A robot's last joint has a hollow drive that turns the tool. This part holds that drive on the wrist link below it. Heights are from the seam with the link.

- Link, at 0: Ø220 rim with a Ø184 recess 4 mm deep, and twelve M6 threads on a Ø200 circle.
- Drive, seated at 52 mm: flange Ø170 with twelve M6 clearance holes on Ø154. Its Ø136 body enters 14 mm below the flange. Below that it is at most Ø128, and runs on past the seam.
- End cover, on the same level as the drive's flange: its twelve M6 screws on Ø200 go right through to the link.
- The drive's plugs must be reachable while this part is still off the link.
- Load: 395 N m peak about the axis, and about 180 N m of bending from the tool's weight.
- Indoors. Quantity: 30 a year.

Every interface is round and on one axis, so I turn it from 6061-T6, working from both ends, and drill it afterwards.

A shelf 16 mm thick at the top carries the drive. Its Ø136 bore centres the reducer's body, and twelve M6 threads run through its full thickness. Below the shelf the bore opens to Ø168. That takes weight out and still leaves a 26 mm wall, in which the long cover screws have 6.7 mm of metal outside them and 12.7 mm inside. One set of twelve screws then holds cover, housing and link together.

A spigot 3 mm long centres the part in the link's recess, with 0.04 mm of play on the radius. The lower end is fully open, so the drive's sockets stand out below it and can be plugged before the seam is closed.

The model, in build123d:

```python
"""Twist housing. z runs up the drive's axis from the wrist's centre, so the seam with the link lies at z = 160."""

import functools
import math
from typing import NamedTuple
from build123d import *

class Holes(NamedTuple):
    """Like holes whose mouths look along way, in the face at that level. Points are on the other two axes, in the order x, y, z."""
    kind: str  # clear, tapped, reamed, drilled or bored
    way: str
    level: float
    points: list
    d: float
    depth: float
    through: bool = False
    sink: float = 0
    sink_d: float = 0


def clear(way, level, points, d, depth, sink=0, sink_d=0):
    return Holes("clear", way, level, points, d, depth, True, sink, sink_d or COUNTERBORE[d])


tapped, reamed, drilled, bored = (functools.partial(Holes, kind) for kind in ("tapped", "reamed", "drilled", "bored"))


def polar(r, angle, centre=(0, 0)):
    return centre[0] + r * math.cos(math.radians(angle)), centre[1] + r * math.sin(math.radians(angle))


def ring(count, r, start=0, centre=(0, 0)):
    return [polar(r, start + 360 * k / count, centre) for k in range(count)]


PITCH = {3: 0.5, 4: 0.7, 5: 0.8, 6: 1, 8: 1.25, 10: 1.5, 12: 1.75, 16: 2, 20: 2.5}
CLEARANCE = {3: 3.4, 4: 4.5, 5: 5.5, 6: 6.6, 8: 9, 10: 11, 12: 13.5, 16: 17.5, 20: 22}
COUNTERBORE = {3: 6.5, 4: 8, 5: 10, 6: 11, 8: 15, 10: 18, 12: 20, 16: 26, 20: 33}
WAYS = {"+X": (1, 0, 0), "-X": (-1, 0, 0), "+Y": (0, 1, 0), "-Y": (0, -1, 0), "+Z": (0, 0, 1), "-Z": (0, 0, -1)}
CENTRE = [(0, 0)]
LEAD_IN = 0.5
DRILL_POINT = 0.3  # of the diameter
PILOT_PLAY = 0.04  # on the radius, off the spigot


class Drive(NamedTuple):
    """A coaxial joint drive. z runs from the reducer's output face back to the encoder; sizes named _r are radii."""
    out_r: float
    out_long: float
    flange_r: float
    flange: tuple
    body_r: float
    reducer_long: float
    input_r: float
    input_seat_r: float
    input_seat_long: float
    tube_r: float
    bore_r: float
    stator_r: float
    stator_long: float
    rotor_r: float
    rotor_seat_r: float
    cup_r: float
    cup_floor: float
    bearing: tuple  # bore, outside, width
    brake_r: float
    brake_long: float
    ring_r: float
    post: tuple  # the stator's socket: from the axis, radius
    case_holes: Holes
    out_holes: tuple

    @property
    def stator(self):
        return self.reducer_long + WINDING_GAP, self.reducer_long + WINDING_GAP + self.stator_long

    @property
    def cup_end(self):
        return self.stator[1] + WINDING_GAP + self.cup_floor

    @property
    def brake_end(self):
        return self.cup_end + self.brake_long

    @property
    def shaft_end(self):
        return self.brake_end + 1 + RING_LONG


WINDING_GAP = 3
RING_LONG = 6
OUTPUT_PILOT_R, PILOT_DEEP = 22, 3
ELBOW_CASE_BOLTS, ELBOW_OUT_BOLTS = ring(12, 101, 15), ring(10, 45, 18)
ELBOW_DOWEL = [(61, 0)]
DOWEL_SEAT = 16
WRIST_CASE_BOLTS, WRIST_OUT_BOLTS, FLANGE_BOLTS = ring(12, 77, 15), ring(12, 51, 15), ring(8, 30, 22.5)
ELBOW = Drive(out_r=72, out_long=34, flange_r=110, flange=(22, 42), body_r=92, reducer_long=80, input_r=27, input_seat_r=21, input_seat_long=20,
              tube_r=11, bore_r=12.5, stator_r=45, stator_long=80, rotor_r=27, rotor_seat_r=19, cup_r=49, cup_floor=9, bearing=(35, 47, 7),
              brake_r=48, brake_long=22, ring_r=25, post=(37, 6),
              case_holes=tapped("+Z", 42, ELBOW_CASE_BOLTS, 8, 15), out_holes=(tapped("-Z", 0, ELBOW_OUT_BOLTS, 10, 18), reamed("-Z", 0, ELBOW_DOWEL, 12, DOWEL_SEAT)))
WRIST = ELBOW._replace(out_r=60, out_long=16, flange_r=85, flange=(2, 24), body_r=68, reducer_long=38, stator_long=28, brake_long=16,
                       case_holes=clear("-Z", 2, WRIST_CASE_BOLTS, 6, 22, 6.5),
                       out_holes=(tapped("-Z", 0, WRIST_OUT_BOLTS + FLANGE_BOLTS, 6, 11), bored("-Z", 0, CENTRE, 2 * OUTPUT_PILOT_R, PILOT_DEEP)))
TILT_SEAM = 160
TWIST_FACE = 236
WRIST_DRUM_R = 110
TWIST_SEAM = TWIST_FACE - WRIST.flange[1]
TILT_PILOT_R, TWIST_ROOM_R, TWIST_FLANGE = 92, 84, 16
DRUM_BOLTS = ring(12, 100)
TWIST_HOLES = {"reducer": tapped("+Z", TWIST_SEAM, WRIST_CASE_BOLTS, 6, TWIST_FLANGE, True), "drum": clear("+Z", TWIST_SEAM, DRUM_BOLTS, 6, TWIST_SEAM - TILT_SEAM)}


def facing(way, at=(0, 0, 0)):
    return Plane(at, x_dir=(0, 0, 1) if "X" in way else (1, 0, 0), z_dir=WAYS[way])


def mouths(holes):
    """A plane at each hole's mouth, looking out of it."""
    k = "XYZ".index(holes.way[1])
    return [facing(holes.way, (*point[:k], holes.level, *point[k:])) for point in holes.points]


def figure(points, plane=Plane.XY, inset=0, corner=0):
    """A sketch of lines and arcs."""
    with BuildSketch(plane) as sketch:
        with BuildLine():
            closed = list(points) + [points[0]] * (points[0] != points[-1])
            for before, point, after in zip(closed, closed[1:], closed[2:] + [None]):
                if len(point) == 3:
                    ThreePointArc(before, point[:2], after)
                elif len(before) == 2:
                    Line(before, point)
        make_face()
        if inset:
            offset(amount=-inset, kind=Kind.INTERSECTION)
        if corner:
            fillet(sketch.vertices(), corner)
    return sketch.sketch


def eased(points, size=LEAD_IN):
    """A turned section with its square outer corners chamfered."""
    corners = list(zip(points[-1:] + points[:-1], points, points[1:] + points[:1]))
    hand = math.copysign(1, sum(b[0] * c[1] - c[0] * b[1] for _, b, c in corners))
    section = []
    for a, b, c in corners:
        back, ahead = Vector(a[:2]) - Vector(b[:2]), Vector(c[:2]) - Vector(b[:2])
        square = len(a) == len(b) == len(c) == 2 and b[0] > 0 and hand * ahead.normalized().cross(back.normalized()).Z > 0.99
        if square and min(back.length, ahead.length) > 2.2 * size:
            section += [tuple(Vector(b) + way.normalized() * size)[:2] for way in (back, ahead)]
        else:
            section.append(b)
    return section


def turned(points, plane=Plane.XY, mode=Mode.ADD):
    """Revolves a section of (radius, height) points about the plane's normal."""
    revolve(figure(points, Plane(plane.origin, x_dir=plane.x_dir, z_dir=-plane.y_dir)), Axis(plane.origin, plane.z_dir), mode=mode)


def hole_section(holes):
    r, depth = (CLEARANCE[holes.d] if holes.kind == "clear" else holes.d) / 2, holes.depth
    mouth = [(holes.sink_d / 2, 0), (holes.sink_d / 2, -holes.sink), (r, -holes.sink)] if holes.sink else [(r, 0)]
    if holes.kind == "bored":
        mouth = [(r + LEAD_IN, 0), (r, -LEAD_IN)]
    floor = [(r, -depth), (0, -depth - DRILL_POINT * holes.d * (holes.kind == "drilled" and not holes.through))]
    if holes.kind in ("tapped", "reamed") and not holes.through:
        core, more = ((holes.d - PITCH[holes.d]) / 2, 3 * PITCH[holes.d]) if holes.kind == "tapped" else (round(holes.d) / 2 - 0.1, 0.5)
        floor = [(r, -depth), (core, -depth), (core, -depth - more), (0, -depth - more)]
    return [(0, 0), *mouth, *floor]


def cutters(*patterns):
    solids = []
    for holes in patterns:
        with BuildPart() as cutter:
            turned(hole_section(holes))
        solids += [mouth * cutter.solid() for mouth in mouths(holes)]
    return solids


def drill(*patterns):
    if patterns:
        add(cutters(*patterns), mode=Mode.SUBTRACT)


def make_turned(section, *patterns):
    with BuildPart() as piece:
        turned(eased(section))
        drill(*patterns)
    return piece.part


pilot, shelf = TILT_PILOT_R - PILOT_PLAY, TWIST_SEAM - TWIST_FLANGE

result = make_turned([(TWIST_ROOM_R, TILT_SEAM - PILOT_DEEP), (pilot, TILT_SEAM - PILOT_DEEP), (pilot, TILT_SEAM), (WRIST_DRUM_R, TILT_SEAM), (WRIST_DRUM_R, TWIST_SEAM),
                    (WRIST.body_r, TWIST_SEAM), (WRIST.body_r, shelf), (TWIST_ROOM_R, shelf)], *TWIST_HOLES.values())
```
